A suction gripper needs a spacer between its adapter on the robot's tool face and the plate that carries its cups. The air distributor hangs on its side.

Datum: the adapter's face is z = 0, with z toward the cups.
- Adapter: four M5 screws from behind, at ±6.5 mm in both directions, reaching 10 mm past its face.
- Cup plate: back face at z = 101, four M5 at the same ±6.5 mm, also reaching 10 mm in.
- Distributor: 20 mm wide, from z = 24 to 88, its flat back 12.5 mm from the axis. Two M4 screws at z = 71 and 82 reach 8 mm in.

The cups' lips are at z = 174. A 4 kg carton, its middle up to 100 mm beyond them, is moved at 10 m/s² sideways. Keep it light, as it rides at the end of the arm. 1,000 a year.

Square bar answers most of this as it comes. A 25 mm section puts a flat 12.5 mm from the axis for the distributor, and its ends have room for four M5 threads each. So the post is 6061-T6 bar, sawn, faced to 101 mm, milled, drilled and tapped.

The carton pulls with 4 × 10 = 40 N at 0.274 m, or 11 N m at the top. On a 25 mm square that is 11,000 / 2,600, about 4 MPa, and the screws on the pulled side take some 420 N each. Strength isn't the limit: the threads and the distributor's seat are, and a tube would leave neither enough metal.

The M5 threads are 12 mm deep, 2 more than the screws reach, so these clamp before they touch the bottom. The M4 pair stays clear of the lower end's threads.

The three faces without the distributor each have a groove, 5 wide and 2 deep, along their whole length.

The model, in OpenSCAD:

```openscad
/*
Gripper post.

It lies along X: the brief's z = 0 is at x = 114 here, its z runs toward +X, and the distributor's side faces -Z.
*/

$fn = 96;
eps = 0.01;

DRILL_POINT = 140;

POST = 25;
POST_START = 114;
PLATE_X = 215;
PLATE_THICK = 6;
DISTRIBUTOR_DEEP = 22;
POST_SPOTS = [for (y = [-6.5, 6.5], z = [6.5, -6.5]) [y, z]];
DISTRIBUTOR_SPOTS = [185, 196];  // along X
TOP_GRIP = 10;
SLOT_WIDE = 5;
SLOT_DEEP = 2;
MOUTH = 0.5;  // the threads' cutters start this far outside the face

// A tapped hole down from z = 0, for a screw that passes through grip before its thread bites.
module thread(size, pitch, length, grip) {
    depth = length - grip + ceil(2 * pitch);
    tap_drill = size - pitch;
    drilled = depth + 3 * pitch;
    rotate_extrude()
        polygon([
            [0, MOUTH],
            [0, -drilled - tap_drill / 2 / tan(DRILL_POINT / 2)],
            [tap_drill / 2, -drilled],
            [tap_drill / 2, -depth],
            [size / 2, -depth],
            [size / 2, MOUTH]
        ]);
}

// The square post with a slot along its +Y, +Z and -Y sides.
module section() {
    difference() {
        square(POST, center = true);
        for (a = [0, 90, 180])
            rotate(a)
                translate([POST / 2 - SLOT_DEEP, -SLOT_WIDE / 2])
                    square([SLOT_DEEP + eps, SLOT_WIDE]);
    }
}

module post() {
    difference() {
        translate([POST_START, 0, 0])
            rotate([90, 0, 90])
                linear_extrude(PLATE_X - POST_START)
                    section();

        for (p = POST_SPOTS) {
            // top screws, M5 x 20
            translate([POST_START, p[0], p[1]])
                rotate([0, -90, 0])
                    thread(5, 0.8, 20, TOP_GRIP);

            // foot screws, M5 x 16
            translate([PLATE_X, p[0], p[1]])
                rotate([0, 90, 0])
                    thread(5, 0.8, 16, PLATE_THICK);
        }

        // distributor screws, M4 x 30
        for (x = DISTRIBUTOR_SPOTS)
            translate([x, 0, -POST / 2])
                rotate([180, 0, 0])
                    thread(4, 0.7, 30, DISTRIBUTOR_DEEP);
    }
}

post();
```
